In a winch's flooded line guide, a steel gear turns on a hollow acetal trunnion, and this part must keep it there and back the trunnion up. From the inner face of the 2.5 mm plate that carries it, the trunnion stands 6.9 mm high, 6.8 mm across, with a 3.0 mm bore that runs on through the plate. The gear has a 7 mm bore; a counterbore of 8.4 mm begins at 6.7 mm and ends at the gear's face at 7.9 mm. A drum flange sweeps past at 9.3 mm. If weed locks the guide, the winch's rated torque makes the gear push sideways with 142 N, a moment of 0.47 N m at the trunnion's root. Yearly need is 5,000.

An acetal trunnion creeps and bends, so the part that caps it should also be its core. It is a stainless 316 stud, turned and parted off in one set-up.

The shank is 9.4 mm long, the full depth of trunnion and plate. It measures 3.08 mm in a 3.0 mm bore, so it presses in and needs no thread or clip. Steel makes it the stiffer member: a 3 mm steel core has nearly three times the bending stiffness of the acetal tube round it. Even if it took the whole 0.47 N m alone, it would see 470 / 2.87 = 164 MPa, below the yield of annealed 316.

The head is 8 mm across. It overlaps the gear's 7 mm bore by 0.5 mm all round and clears the counterbore by 0.2. It seats on the trunnion's end, which leaves 0.2 mm between it and the gear. At 0.9 mm thick it stays just below the gear's face, well clear of the drum. Both ends are chamfered 0.3 mm.

CAD program (build123d, mm):

```python
"""Gear stud."""

from build123d import *

CHEEK_T = 2.5
SPIGOT_D = 3.08
STUD_L = 6.9
STUD_HEAD = 8
STUD_END = 7.8
EDGE = 0.3


def outline(points, r=0, on=Plane.XY):
    """A polygon with its corners rounded to r, facing along the plane's normal."""
    turn = sum(a[0] * b[1] - b[0] * a[1] for a, b in zip(points, [*points[1:], points[0]]))
    face = Face(Wire.make_polygon(points if turn > 0 else points[::-1]))
    return on * (face.fillet_2d(r, face.vertices()) if r else face)


def profile(*points):
    """A half section (radius, z) to revolve about z; a third number rounds that corner."""
    face = outline([point[:2] for point in points])
    for *corner, r in (point for point in points if len(point) > 2):
        face = face.fillet_2d(r, face.vertices().sort_by_distance(corner)[:1])
    return Plane.XZ * face


def shaft_profile(steps, edge=EDGE):
    """A turned outline from steps (d, from z, to z), with its two ends chamfered."""
    points = [p for d, z0, z1 in steps for p in ((d / 2, z0), (d / 2, z1))]
    (r0, z0), (r1, z1) = points[0], points[-1]
    return profile((0, z0), (r0 - edge, z0), (r0, z0 + edge), *points[1:-1], (r1, z1 - edge), (r1 - edge, z1), (0, z1))


with BuildPart() as stud:
    revolve(shaft_profile([(SPIGOT_D, -CHEEK_T, STUD_L), (STUD_HEAD, STUD_L, STUD_END)]), Axis.Z)

result = stud.part
```
